A small aluminium piston must not touch the stainless tube that it slides in, so a separate guide is wanted between the two.

- Tube bore: 20 mm H9, smooth and greased.
- Piston: lands of 19.6 mm, with a groove 2.7 mm wide and 18 mm across at its root. The land behind the groove is 1.4 mm long, and the guide has to go on over it without the piston being split.
- Sliding speed: up to 750 mm/s, with no oil in the air.
- Side force: a few newtons, about 6 N for each newton at the rod's tip.
- It does not seal; another ring does that. It must never bind in the bore.
- Expect a size spread of 0.1 mm either way on the outside diameter.
- 20,000 a year.

The 0.1 mm spread fixes the outside diameter. At 19.85 mm nominal, the largest ring is 19.95 mm and still runs free in the 20 mm bore, while the smallest is 19.75 mm and still stands proud of the 19.6 mm lands.

Acetal slides well on greased steel and springs back after bending. The ring is split by a 1.5 mm gap, so it can be opened over the rear land. Opening its bore evenly from 18 to 19.6 mm strains the 0.93 mm section by only about 0.4%.

It is 2.5 mm long in the 2.7 mm groove, which leaves 0.2 mm of end play. Injection moulding forms the gap as well, so nothing has to be cut afterwards.

The part in build123d (millimetres):

```python
"""Wear ring."""

from build123d import *

BORE = 20
WEAR_GROOVE = (10.9, 2.7, 18)
WEAR_RING_D = BORE - 0.15  # runs free when moulded 0.1 over, keeps the lands clear when 0.1 under
WEAR_RING_L = 2.5
WEAR_RING_GAP = 1.5
inner_d = WEAR_GROOVE[2]
outer_d = WEAR_RING_D
length = WEAR_RING_L
gap = WEAR_RING_GAP

with BuildPart() as ring:
    with BuildSketch():
        Circle(outer_d / 2)
        Circle(inner_d / 2, mode=Mode.SUBTRACT)
        Rectangle(gap, outer_d, align=(Align.CENTER, Align.MIN), mode=Mode.SUBTRACT)
    extrude(amount=length)

result = ring.part
```
